The face half of a toy robot's head, 100,000 a year. It holds visor, lamps and ears, and a child may pull the head upward with 70 N.

Millimetres from the head's centre; x left, y back, z up:
- Rear half: meets it at y 0. Two 2 × 12 screws come from behind at x 0, z 19.8 and z −15.6. The rear half's tubes for them end at y 0 for the upper and y −2 for the lower.
- Neck: a post 18 wide and 9 deep, centred on x 0, y 0, rises through the head's underside at z −20. Its side flanges reach x ±10.6, with their undersides at z −17.7. Between them the post's top, at z −15.7, has a notch that clears the lower screw's boss and tube: 7.8 wide at the top, and down to z −19.2.
- Ears: discs on an axis along x at z 0.7. Each has a flange 20.4 across and 1.1 thick that starts at x ±21, and is 18.4 across outside it.
- Visor: fills an opening about 38 wide, from z −14 to z 10.1, and goes in from behind.
- Lamp board: front face y −13, two 2 × 7 screws at x ±7.5, z 13.7.

Ears and neck both sit on the plane y 0, so each half takes half of them and the closed head traps them without glue. I mould the half in ABS, with a 1.8 mm wall and a lip 0.9 mm high that lines up the seam.

The pull comes in through the neck's flanges. They bear on the floor over about 1.5 by 9 mm a side, so 35/13.5 = 2.6 MPa, which is little. Bending counts for more: in each half, 17.5 N a side presses on a strip of floor 4.5 mm wide, about 4.8 mm from the side wall. At the wall's 1.8 mm that gives 17.5 × 4.8/(4.5 × 1.8²/6) = 35 MPa, too near the 40 MPa or so at which ABS yields, so the floor is thickened to 2.2 mm, which brings it down to 23 MPa. The neck's opening leaves 0.1 mm all round.

Each ear's flange lies in a 1.2 mm groove in a pad on the side wall. The lower screw boss stands close above the floor; a web 2.4 mm thick joins the two, which leaves no thin blade of steel in the mould. Both long bosses start with a 5 mm clear hole, so that the pin for the pilot has a stout root. Two 4 mm bosses carry the lamp board.

The model, in build123d:

```python
"""Helmet front."""

import math
from bisect import bisect_left
from functools import cache
from itertools import accumulate
from build123d import *

DRAFT, PIN_DRAFT, SHUT_OFF = 1, 0.8, 3  # degrees; the last where the mould's halves shut on each other
WALL = 1.8
PLAY = 0.1
LIP_H, LIP_WALL, LIP_PLAY = 0.9, 0.9, 0.1  # lap joint along the seams
SCREW_L = 7
LONG_SCREW_L = 12
PILOT_D, PILOT_L, LEAD_IN, CLEAR_D, BOSS_D = 1.7, 6.5, 0.2, 2.2, 4
PILOT_STEP, WEB_T = LONG_SCREW_L - SCREW_L, 2.4
HEAD = ((0, 0, 0), (23, 27, 23.5, 23.5, 25, 25), (2.55, 2.1), (2.35, 2.35), (2.55, 2.55), (2.35, 2.35), 0)
EAR_TO_EAR = Plane((0, 0, 0), (0, 0, 1), (-1, 0, 0))
CHIN = -20
CHIN_WALL = 2.2  # the helmet's floor, which the neck's flanges pull on
VISOR = [(4.8, -13.2, 0.6), (6.2, -14, 0.6), (18.2, -13.4, 5), (19, 10.1, 3.5), (9, 10, 1.2), (6.8, 7, 1.4)]  # half outline: x, z, corner radius
EAR_Z = 0.7
EAR_D = 18.4
EAR_FLANGE_D, EAR_SEAT, EAR_FLANGE_T = 20.4, 21, 1.1
HELMET_SCREWS = [(0, 0, 19.8), (0, -2, -15.6)]
EYE_BOARD_Y = -12
EYE_BOARD_SCREWS = [(-7.5, 13.7), (7.5, 13.7)]
BOARD_T = 1
NECK_W = 18
NECK_T = 9
X, Y, Z = Vector(1, 0, 0), Vector(0, 1, 0), Vector(0, 0, 1)
CUT = Mode.SUBTRACT


@cache
def pebble(form, inset=0.0, at=Plane.XY):
    """A sculpted body, lofted through evenly spaced sections; inset gives the same body so far under its skin."""
    centre, radii, plan, side_fall, front_fall, back_fall, lean = form
    left, right, front, back, down, up = (r - inset for r in radii)

    def level(t):
        return t * (up if t > 0 else down), *((1 - abs(t) ** n[t > 0]) ** (1 / n[t > 0]) for n in (side_fall, front_fall, back_fall))

    fine = [v for k in range(1, 1000) if min((v := level(math.sin(math.pi / 2 * math.sin(math.pi * (k / 1000 - 0.5)))))[1:]) > 0.22]
    reach = (1, (left + right) * 0.35, front / 2, back / 2)
    run = [0, *accumulate(math.hypot(*(r * (q - p) for r, p, q in zip(reach, a, b))) for a, b in zip(fine, fine[1:]))]
    sections = []
    for k in range(25):
        z, wide, fore, aft = fine[min(bisect_left(run, run[-1] * k / 24), len(fine) - 1)]
        points = []
        for j in range(3, 31):
            c, s = math.cos(j * math.tau / 28), math.sin(j * math.tau / 28)
            r = (abs(c) ** plan[s > 0] + abs(s) ** plan[s > 0]) ** (-1 / plan[s > 0])
            y = r * s * (back * aft if s > 0 else front * fore)
            points.append(at.from_local_coords(Vector(centre) + (r * c * (right if c > 0 else left) * wide - lean * y, y, z)))
        sections.append(Wire([Edge.make_spline(points, periodic=True, parameters=list(range(29)))]))
    return Solid.make_loft(sections)


def outline(corners, grow=0.0):
    """A polygon of (x, y) or (x, y, corner radius), its sides moved outward by grow."""
    points = [Vector(*c[:2]) for c in corners]
    sides = [(b - a).normalized() for a, b in zip(points, points[1:] + points[:1])]
    hand = math.copysign(1, sum(a.cross(b).Z for a, b in zip(points, points[1:] + points[:1])))
    moved = [p + (a + b).cross(Z) * (hand * grow / (1 + a.dot(b))) for p, a, b in zip(points, sides[-1:] + sides, sides)]
    with BuildSketch() as sketch:
        Polygon(*moved[::int(hand)], align=None)
        for corner, point, a, b in zip(corners, moved, sides[-1:] + sides, sides):
            if corner[2:] and corner[2] and (radius := corner[2] + grow * math.copysign(1, hand * a.cross(b).Z)) > 0.1:
                fillet(sketch.vertices().sort_by_distance(point)[0], radius)
    return sketch.sketch


def both_sides(half):
    return half + [(-x, *rest) for x, *rest in half[::-1]]


def oblong(x0, x1, y0, y1, radius=0):
    return [(x0, y0, radius), (x1, y0, radius), (x1, y1, radius), (x0, y1, radius)]


def prism(plane, sketch, length, taper=0, both=False):
    """A sketch drawn out from a plane; with a positive taper it narrows on the way, with a negative one it widens."""
    with BuildPart() as body:
        with BuildSketch():
            add(sketch)
        extrude(amount=abs(length), both=both and not taper)
        if taper:
            draft(body.faces().filter_by(Plane.XY, reverse=True), Plane.XY, taper)
        if length < 0 or both and taper:
            mirror(about=Plane.XY, mode=Mode.ADD if both else Mode.REPLACE)
    return plane.location * body.part


def slab(plane, corners, depth=40, taper=DRAFT, grow=0.0):
    """An outline on a parting plane, drawn out to both sides with draft."""
    return prism(plane, outline(corners, grow), depth, taper, both=True)


def rod(start, way, d, length, taper=0.0):
    """A round boss or pin of diameter d at its start, which widens by its draft."""
    plane = Plane(Vector(start), z_dir=way)
    if not taper:
        return Solid.make_cylinder(d / 2, length, plane)
    return Solid.make_cone(d / 2, d / 2 + length * math.tan(math.radians(taper)), length, plane)


def turned(corners, at=Plane.XY):
    """A profile of (radius, height) revolved about the plane's normal."""
    with BuildPart() as body:
        with BuildSketch(Plane.XZ):
            add(outline(corners))
        revolve(axis=Axis.Z)
    return at.location * body.part


def beyond(plane, past=0.0):
    """All that lies further than past along the plane's normal."""
    return Solid.make_box(400, 400, 200, Plane(plane.from_local_coords((-200, -200, past)), plane.x_dir, plane.z_dir))


def lapped(body, seam, lip):
    """The half of a hollow body behind the seam plane, with the lip of the lap joint or its rebate."""
    with BuildPart() as half:
        add(body(0))
        if lip:
            add(beyond(seam, LIP_H), mode=CUT)
            add(beyond(seam) - body(LIP_WALL + LIP_PLAY), mode=CUT)
        else:
            add(beyond(seam), mode=CUT)
            add(beyond(seam, -LIP_H - PLAY) & body(LIP_WALL), mode=CUT)
        add(body(WALL), mode=CUT)
    return half.part


def screw_boss(joint, way, length=30):
    """way points from the thread to the head."""
    return rod(joint, -way, BOSS_D, length, PIN_DRAFT)


def web(joint, way, toward):
    """It ties a boss to the wall beside it, and leaves no thin steel between the two."""
    return prism(Plane(Vector(joint), toward, -way), outline(oblong(0, BOSS_D, -WEB_T / 2, WEB_T / 2)), 14, -PIN_DRAFT)


def pilot(joint, way, depth=PILOT_L, step=0):
    """step: the length of a clear hole ahead of the pilot, which gives the mould's pin a stout root."""
    r, clear = PILOT_D / 2, CLEAR_D / 2
    mouth = [(clear, 0.5), (clear, 0), (clear - 0.05, -step)] if step else [(r + LEAD_IN, 0.5), (r + LEAD_IN, 0)]
    return turned([(0, 0.5), *mouth, (r, -step - LEAD_IN), (r - depth * math.tan(math.radians(PIN_DRAFT)), -step - depth), (0, -step - depth)], Plane(Vector(joint), z_dir=way))


def front_window(sketch):
    return prism(Plane.XZ.offset(8), sketch, 20)


FRONT_SEAM = Plane((0, 0, 0), X, Y)


@cache
def helmet_body(inset):
    return pebble(HEAD, inset, EAR_TO_EAR) & slab(Plane.XZ, oblong(-40, 40, CHIN + inset * CHIN_WALL / WALL, 40))


def visor_shape(grow):
    return outline(both_sides(VISOR), grow)


def ear_plane(side):
    return Plane((0, 0, EAR_Z), Z, X * side)


def ear_groove(side):
    bore, groove, far = EAR_D / 2 + PLAY, EAR_FLANGE_D / 2 + 0.5, EAR_SEAT + EAR_FLANGE_T + PLAY
    return turned([(0, 18), (bore - 1.2, 18), (bore - 1.2, EAR_SEAT - 0.05), (groove, EAR_SEAT), (groove, far), (bore, far + 0.05), (bore, 30), (0, 30)], ear_plane(side))


def neck_hole():
    return slab(Plane.XZ, oblong(-NECK_W / 2 - PLAY, NECK_W / 2 + PLAY, CHIN - 2, CHIN + CHIN_WALL + 0.5), NECK_T / 2 + PLAY, SHUT_OFF)


def helmet_half(seam, lip):
    pad = EAR_FLANGE_D / 2 + 1.5
    with BuildPart() as half:
        add(lapped(helmet_body, seam, lip))
        for side in (-1, 1):  # a pad with a groove that traps the ear's flange
            add(slab(Plane.XZ, oblong(side * (EAR_SEAT - 1.3), side * 30, EAR_Z - pad, EAR_Z + pad), taper=-DRAFT) & helmet_body(LIP_WALL - 0.2))
            add(slab(Plane.XZ, oblong(side * 18, side * 30, EAR_Z - pad - 0.5, EAR_Z + pad + 0.5)) & beyond(seam), mode=CUT)
            add(ear_groove(side), mode=CUT)
        add(neck_hole(), mode=CUT)
    return half.part


with BuildPart() as helmet:
    add(helmet_half(FRONT_SEAM, lip=True))
    add(web((0, -NECK_T / 2 - 3 * PLAY, HELMET_SCREWS[1][2]), Y, -Z) & helmet_body(WALL - 0.4))
    for joint in HELMET_SCREWS:
        add(screw_boss(joint, Y) & helmet_body(WALL - 0.4))
        add(pilot(joint, Y, step=PILOT_STEP), mode=CUT)
    for x, z in EYE_BOARD_SCREWS:
        add(screw_boss((x, EYE_BOARD_Y - BOARD_T, z), Y) & helmet_body(WALL - 0.4))
        add(pilot((x, EYE_BOARD_Y - BOARD_T, z), Y), mode=CUT)
    add(front_window(visor_shape(0)), mode=CUT)

result = helmet.part
```
